Both sides of a robot forearm carry small toothed belts behind long plastic covers, and dust must not get in along the joint with the milled casting. From the wrist axis as origin, x toward the elbow, each cover's foot runs round three circles: radius 43.3 mm at (0, 0) and radius 17 mm at (247, ±19). The foot is 2.5 mm wide and has 10 mm bosses for M3 screws at (50, ±35.5), (152, ±32.5) and (236, ±30). A gear unit's flange, 80 mm in diameter and centred on the wrist axis, lies on the same face inside one cover. At 12 robots a year, 24 seals are wanted, for dry indoor use.

The tight place is round the wrist. The gear flange ends at radius 40 and the cover at 43.3, so a seal there can be little more than 3 mm wide. I make the band 2.5 mm, the width of the cover's foot; its inner edge at 40.8 clears the flange by 0.8 mm.

So narrow a band, some 307 mm long, would wander if it were laid loose. Six 10 mm rounds under the cover's bosses, each with a 3.4 mm hole, let the screws hold it in line and give it even pressure along the sides.

It is cut by laser from 1 mm NBR sheet, which yields enough to close the gaps under a plastic foot. The outline is the same above and below the long axis, so one shape serves the left and the right cover.

The part in OpenSCAD (millimetres):

```openscad
// Forearm gasket.

$fn = 192;

CLEAR_M3 = 3.4;  // ISO 273 medium

COVER_WALL = 2.5;
GASKET = 1;
BOSS_D = 10;

circles = [[0, 0, 43.3], [247, -19, 17], [247, 19, 17]];  // x, y, radius
screws = [[50, -35.5], [50, 35.5], [152, -32.5], [152, 32.5], [236, -30], [236, 30]];

// The outline that goes round the circles like a belt.
// inset: how far it is drawn in.
module outline(circles, inset = 0) {
    hull()
        for (c = circles)
            translate([c[0], c[1]])
                circle(r = c[2] - inset);
}

module at_screws(d) {
    for (p = screws)
        translate(p)
            circle(d = d);
}

linear_extrude(height = GASKET)
    difference() {
        outline(circles);
        difference() {
            outline(circles, COVER_WALL);
            at_screws(BOSS_D);
        }
        at_screws(CLEAR_M3);
    }
```
